One of these sits on each end of every stator tooth in a servo motor, and the coil is wound straight onto it. Radii are from the motor's axis, heights from the core's end.
- 12 teeth, each 15 mm wide and flaring from radius 55 to a shoe 22 wide at 52.9; yoke from radius 70.5; a 3 mm hole at radius 74.5 is free for location.
- Slot liners, 0.25 thick, cover the tooth's sides, the yoke and the shoe, run on 1 mm past the shoe's tip, and stand 2.8 past the core. They must overlap this part without a bump under the wire.
- Coil: radii 55.5 to 69.9, building up 9.5 mm of wire over the tooth's end.
- A silicone pad 9.7 square and 4 thick, at radius 63, must touch both core and coil.
- Behind the coil, a connection ring drops in a lug 5.8 wide.
- The rotor side must stay outside radius 53.
- Winding hot spot 138 °C, class F.
- 240,000 a year.

With cheeks, a step and a peg in one small piece, this is an injection moulding. PPS with 40 percent glass keeps much of its stiffness at 138 °C under the pull of the wire.

The floor is 3.8 mm thick, 0.2 less than the pad, which lies in a 10 mm square window. With a floor of 4 mm nothing would squeeze the pad, and one 0.1 mm thin would leave that much air under the wire. Here the wire presses it down to 3.8, and the 0.15 mm free all round takes the bulge. The wire builds up to 13.3 mm; cheeks 14 mm high hold it in. They are 2 mm thick, and the inner one starts at 53.3 mm.

The rail under the coil is 15.5 mm wide: the tooth plus a liner on each side. Its flanks are cut back for the first 3 mm, so the 2.8 mm liner ends slip underneath and the wire sees one even width. Long edges are rounded by 1 mm to spare the enamel.

A 2.8 mm peg, 2 mm long, locates it in the yoke, and the coil then traps it. The outer cheek is split by a 6 mm gap for the lug.

CAD program (build123d, mm):

```python
"""End insulator. Lies on a tooth's end, pegged to the yoke; two cheeks hold the coil."""

import math
from build123d import *

DRAFT = 1
LEAD = 0.5  # the liner stops this far short of the slot's middle
TEETH = 12
YOKE_Y, TOOTH_W = 70.5, 15
SHOE_W, SHOE_Y, SHOE_ROOT_Y = 22, 52.9, 55
SLOT_CORNER = 1
PEG_Y, PEG_HOLE = 74.5, 3
LINER_T, LINER_LAP = 0.25, 2.8  # a liner laps both insulators: 3 mm from the coil round its edge to the core
LINER_TAIL = 1
INSULATOR_STEP = LINER_LAP + 0.2
INSULATOR_T, INSULATOR_H, CHEEK_T = 3.8, 14, 2  # the floor is 0.2 thinner than the heat pad, so the wire squeezes the pad
CHEEK_GAP = 6
WINDOW, WINDOW_Y = 10, 63
COIL_Y = 55.5
DOWN = (Align.CENTER, Align.CENTER, Align.MAX)


def tan(degrees):
    return math.tan(math.radians(degrees))


def outline(points, plane=Plane.XY):
    """A closed figure through (u, v) or (u, v, corner radius)."""
    corners = [p[:2] for p in points]
    area = sum(a[0] * b[1] - a[1] * b[0] for a, b in zip(corners, corners[1:] + corners[:1]))
    with BuildSketch(plane) as figure:
        Polygon(*(corners if area > 0 else corners[::-1]), align=None)
        for u, v, *radius in points:
            if radius:
                fillet(figure.vertices().sort_by_distance((u, v, 0))[0], radius[0])
    return figure.sketch


def liner_path():
    """The liner's outside: along yoke, tooth and shoe, and on past the shoe's tip."""
    root, tip = Vector(TOOTH_W / 2, SHOE_ROOT_Y), Vector(SHOE_W / 2, SHOE_Y)
    end = tip + (tip - root).normalized() * LINER_TAIL
    return [(YOKE_Y * tan(180 / TEETH) - LEAD, YOKE_Y), (TOOTH_W / 2, YOKE_Y), (root.X, root.Y), (end.X, end.Y)]


rail, inner, outer = TOOTH_W / 2 + LINER_T, COIL_Y - 0.2, YOKE_Y - LINER_T
wide, narrow = outer * tan(180 / TEETH) - 1.2, inner * tan(180 / TEETH) - 1.6
side = [(narrow, inner - CHEEK_T, 0.5), (narrow, inner, 0.5), (rail, inner), (rail, outer), (wide, outer, 0.5), (wide, outer + CHEEK_T + 0.5, 0.5), (CHEEK_GAP, PEG_Y + 2.7, 2)]
with BuildPart() as insulator:
    extrude(outline(side + [(-p[0], *p[1:]) for p in side[::-1]]), amount=INSULATOR_T)
    fillet(insulator.edges().filter_by(Axis.Y).group_by(Axis.Z)[-1].filter_by(lambda e: e.length > WINDOW), 1)
    with BuildSketch(Plane.XY.offset(INSULATOR_T)):
        with Locations((0, inner - CHEEK_T / 2)):
            RectangleRounded(2 * narrow, CHEEK_T, 0.5)
        with GridLocations(wide + CHEEK_GAP / 2, 0, 2, 1):
            with Locations((0, outer + CHEEK_T / 2)):
                RectangleRounded(wide - CHEEK_GAP / 2, CHEEK_T, 0.5)
    extrude(amount=INSULATOR_H - INSULATOR_T, taper=DRAFT)
    _, *corners, end = liner_path()
    slot = [(TOOTH_W * 2, YOKE_Y), *[(*p, SLOT_CORNER) for p in corners], end, (TOOTH_W * 2, end[1])]
    for way in (1, -1):
        extrude(outline([(way * p[0], *p[1:]) for p in slot]), amount=INSULATOR_STEP, mode=Mode.SUBTRACT)
    with BuildSketch():
        with Locations((0, WINDOW_Y)):
            RectangleRounded(WINDOW, WINDOW, 1.5)
    extrude(amount=INSULATOR_T, mode=Mode.SUBTRACT)
    with Locations((0, PEG_Y)):
        Cylinder(PEG_HOLE / 2 - 0.1, 2, align=DOWN)
    chamfer(insulator.edges().group_by(Axis.Z)[0], 0.3)

result = insulator.part
```
